We need the rear half of a reducer's carrier. Zero is its face toward the cycloid discs; depths run to the rear.

- **Posts:** three, 68 mm, from the steel front half, end at zero on an 85 mm radius. Each has two M16 threads, 6 mm inward and 17 mm to either side of its axis, starting 26 mm down. Each also takes a 16 mm taper pin, 18 mm outward (15 on the third).
- **Main bearing:** 260 mm bore, depth 0.5 to 28.5, with a 2 mm shim behind it.
- **Cranks:** three at 78.75 mm radius, midway between posts. Their 72 mm bearing cups end at 26.25, set by 2 mm shims that need holding from behind.
- **Input:** a 33 mm pinion on the axis ends at 39, and its 18 mm bolt head reaches in to 25.5.

Three larger gears turn behind depth 45. Each post passes 24 kN sideways. Service must be able to draw the plate off. 3,000 yearly, running in oil.

Everything here hangs on alignment with the front half, so I make the plate of steel too, C45, and grind its seats and taper holes while it is screwed to its own partner. It is forged, turned from both sides and then milled.

The plate is 39 mm thick, which leaves 6 mm to the larger gears. A 272 mm shoulder at depth 30.5 backs the shim and the main bearing.

The crank bores run straight through, so cups and shims go in from the rear. A 75 mm groove in each takes a circlip, with 8 mm of steel behind it.

Screw heads sink 17 mm, clear of the gears. With M16 × 80 screws of class 12.9, 32 mm of thread engages. At 300 Nm, two screws hold about 28 kN by friction against 24, and the taper pin backs them up.

Three M10 threads end against the posts' faces and push the plate off. The 40 mm centre hole clears the bolt head and passes oil.

The part in build123d (millimetres):

```python
"""End plate."""

import functools
import math
from build123d import *

CRANKS = 3
MODULE = 1.5
PINION_TEETH = 20
PLANET_TEETH = 85
CRANK_R = MODULE * (PINION_TEETH + PLANET_TEETH) / 2
MAIN_BORE = 260
MAIN_W = 28
TAPER_OD = 72
TAPER_W = 24.25
BORE_RING_T, BORE_RING_GROOVE, BORE_RING_SLOT = 2.5, 75, 2.65  # DIN 472, 72
TIGHT = 0.02  # interference of a bearing's seat: m5 on a shaft, M6 or N6 in a bore
DOWEL_TIGHT = 0.015  # of a taper pin that is driven home
LEAD = 1  # lead-in chamfer
EDGE = 0.5  # broken edge
ROOM_LOW = 12
SET_BACK = 0.5  # of the main bearing from the plate's face toward the discs, more than its width tolerance of 0.35
LAND_LOW = ROOM_LOW - SET_BACK
SPIGOT_END = LAND_LOW - MAIN_W
PASSAGE_D = 40  # through both halves, for oil and for a key on the draw bolt
POST_R = 85
SCREW_HOLE_D = 17
SCREW_BORE_D = 26
SCREW_BORE_DEEP = 17
SCREW_SPOTS = ((-6, -17), (-6, 17))  # outward and sideways from a post's axis
DOWEL_D = 16
DOWEL_TAPER = 1 / 50
DOWEL_OUT = (18, 18, 15)  # from each post's axis; the odd one lets the halves go together only as they were ground
DOWEL_TIP, DOWEL_FLOOR = ROOM_LOW + 25, ROOM_LOW + 29
MAIN_SHIM_T = 2
CRANK_SHIM_T = 2
PLATE_D, PLATE_BACK = 272, -27
PLATE_SHOULDER = SPIGOT_END - MAIN_SHIM_T
PUSH_M, PUSH_OUT = 10, -26  # threads under the posts, whose screws push the plate off for service
WASHER_T = 2
CUP_LOW = ROOM_LOW - WASHER_T - TAPER_W


def polar(r, angle):
    return r * math.cos(math.radians(angle)), r * math.sin(math.radians(angle))


def ring_of(d, count, start=0):
    return [polar(d / 2, start + 360 * k / count) for k in range(count)]


def on_posts(*spots):
    """Places given outward and sideways from the axis of each post."""
    return [polar(math.hypot(POST_R + out, side), 360 * (k + 0.5) / CRANKS + math.degrees(math.atan2(side, POST_R + out)))
            for k in range(CRANKS) for out, side in spots]


CRANK_AT = ring_of(2 * CRANK_R, CRANKS)
SCREW_AT = on_posts(*SCREW_SPOTS)
PUSH_AT = on_posts((PUSH_OUT, 0))
DOWEL_AT = [on_posts((out, 0))[k] for k, out in enumerate(DOWEL_OUT)]
DOWN = (Align.CENTER, Align.CENTER, Align.MAX)


def half_section(*corners):
    """Half of a round piece. A corner is (diameter, z), (diameter, z, chamfer) or (diameter, z, 0, radius)."""
    with BuildSketch(Plane.XZ, mode=Mode.PRIVATE) as sketch:
        Polygon(*[(c[0] / 2, c[1]) for c in corners], align=None)
        for d, z, *edge in corners:
            if edge:
                corner = sketch.vertices().sort_by_distance((d / 2, z, 0))[0]
                chamfer(corner, edge[0]) if edge[0] else fillet(corner, edge[1])
    return sketch.sketch


def at_height(z, spots):
    return [(x, y, z) for x, y in spots]


def taper_d(z):
    """The diameter of a taper pin's hole at that height."""
    return DOWEL_D - DOWEL_TIGHT + (DOWEL_TIP - z) * DOWEL_TAPER


def taper_hole(mouth):
    """The room of a taper pin, which runs through the end plate into a post; it is countersunk at the height mouth."""
    point = DOWEL_FLOOR + DOWEL_D / 2 * math.tan(math.radians(20))
    with BuildPart(mode=Mode.PRIVATE) as hole:
        revolve(half_section((0, mouth), (taper_d(mouth) + 2 * EDGE, mouth), (taper_d(mouth + EDGE), mouth + EDGE), (taper_d(DOWEL_FLOOR), DOWEL_FLOOR), (0, point)), Axis.Z)
    return hole.part


@functools.cache
def make_end_plate():
    """The carrier's rear half; z = 12 is its face toward the discs, and its rear looks down, at z = -27."""
    seat, ring_top, thick = MAIN_BORE + TIGHT, CUP_LOW - CRANK_SHIM_T, ROOM_LOW - PLATE_BACK
    with BuildPart() as plate:
        revolve(half_section(
            (PASSAGE_D, PLATE_BACK, LEAD), (PLATE_D, PLATE_BACK, LEAD), (PLATE_D, PLATE_SHOULDER), (seat, PLATE_SHOULDER),
            (seat, ROOM_LOW, LEAD), (PASSAGE_D, ROOM_LOW, LEAD)), Axis.Z)
        with Locations(*[Pos(x, y, PLATE_BACK) * Rot(180, 0, 0) for x, y in CRANK_AT]):
            CounterSinkHole((TAPER_OD - TIGHT) / 2, TAPER_OD / 2 + LEAD, thick, 90)
        with Locations(*at_height(ring_top + BORE_RING_SLOT - BORE_RING_T, CRANK_AT)):
            Cylinder(BORE_RING_GROOVE / 2, BORE_RING_SLOT, align=DOWN, mode=Mode.SUBTRACT)
        with Locations(*[Pos(x, y, PLATE_BACK) * Rot(180, 0, 0) for x, y in SCREW_AT]):
            CounterBoreHole(SCREW_HOLE_D / 2, SCREW_BORE_D / 2, SCREW_BORE_DEEP, thick)
        with Locations(*DOWEL_AT):
            add(taper_hole(PLATE_BACK), mode=Mode.SUBTRACT)
        with Locations(*[Pos(x, y, PLATE_BACK) * Rot(180, 0, 0) for x, y in PUSH_AT]):
            CounterSinkHole(PUSH_M / 2, PUSH_M / 2 + EDGE, thick, 90)
    return plate.part


result = make_end_plate()
```
